- The toothed wheel of a robot joint's safety brake: a pin rises between its teeth and stops the motor shaft.
- Datum: the shaft's axis.
- It turns on a hub 31.94 mm across, between two bronze washers (32.1 to 40 mm across) that press on it with 450 N. It slips between them at up to 2.3 N m.
- Pin, centred 30.5 mm from the axis: a collar 10 mm across and 2 mm high catches the teeth. Lowered, the collar lies 0.5 mm below the wheel; it then rises 2.5 mm. While the collar is lowered, a 3 mm stem above it stands in the wheel's plane.
- The pin needs about 4 ms to rise 1.4 mm, and must catch at 3,030 rpm.
- The fewer degrees the shaft turns before it is caught, the better.
- Oily, enclosed; 9,000 a year.

More teeth catch sooner but leave the pin less time. Tooth and collar together take up about 26° of the turn. At 3,030 rpm, three teeth leave 94°, or 5.2 ms. Four would leave 3.5 ms, less than the pin's 4 ms, so I use three.

The tips reach 28 mm from the axis. There they overlap the collar by 2.5 mm and still pass the stem with 1 mm to spare. The disc is 41.4 mm across, so the washers bear right out to their rims, and its 32.2 mm hole turns freely on the hub.

At 2.3 N m a tooth takes about 85 N. Its root, 5 mm wide and 1.52 mm thick, sees 85 × 6.3 / 6.3 = 85 MPa. That is the load while the wheel slips; the first blow is far harder. The wheel weighs 7.7 g and carries 0.15 J at 3,030 rpm, and one tooth must stop it. Even at 1,200 MPa, a high stress for tempered C45, the tooth springs enough to take up only about 0.03 J. The rest goes into disc, pin and guide, or bends the tooth. So the 5 mm tooth is unproven: before the stamping tool is made, laser-cut and hardened wheels must be caught at 3,030 rpm again and again. If a tooth bends or cracks, it must be wider; teeth 8 mm wide would still leave the pin 4.8 ms. The raised collar covers the whole thickness. A flat shape at 9,000 a year is stamped. C45 is hardened afterwards, because the pin strikes the teeth's edges.

The model, in FreeCAD:

```python
"""Large star wheel."""

import FreeCAD as App
import Part
from FreeCAD import Vector

STAR_T, STAR_TEETH = 1.52, 3

screw = 4
hub_d, star_d = 32, 56
clutch_d = 40

blank = Part.makeCylinder(clutch_d / 2 + 0.7, STAR_T)
tooth = Part.makeBox(star_d / 2, screw + 1, STAR_T, Vector(0, -(screw + 1) / 2, 0))
teeth = [tooth.rotated(Vector(0, 0, 0), Vector(0, 0, 1), 360 * k / STAR_TEETH) for k in range(STAR_TEETH)]
star = blank.multiFuse(teeth).removeSplitter()

# upright edges: the corners and roots of the teeth
upright = [e for e in star.Edges if abs(e.CenterOfMass.z - STAR_T / 2) < 1e-4]
star = star.makeFillet(1, upright)
star = star.cut(Part.makeCylinder(hub_d / 2 + 0.1, STAR_T))

result = star
Part.show(result)
```
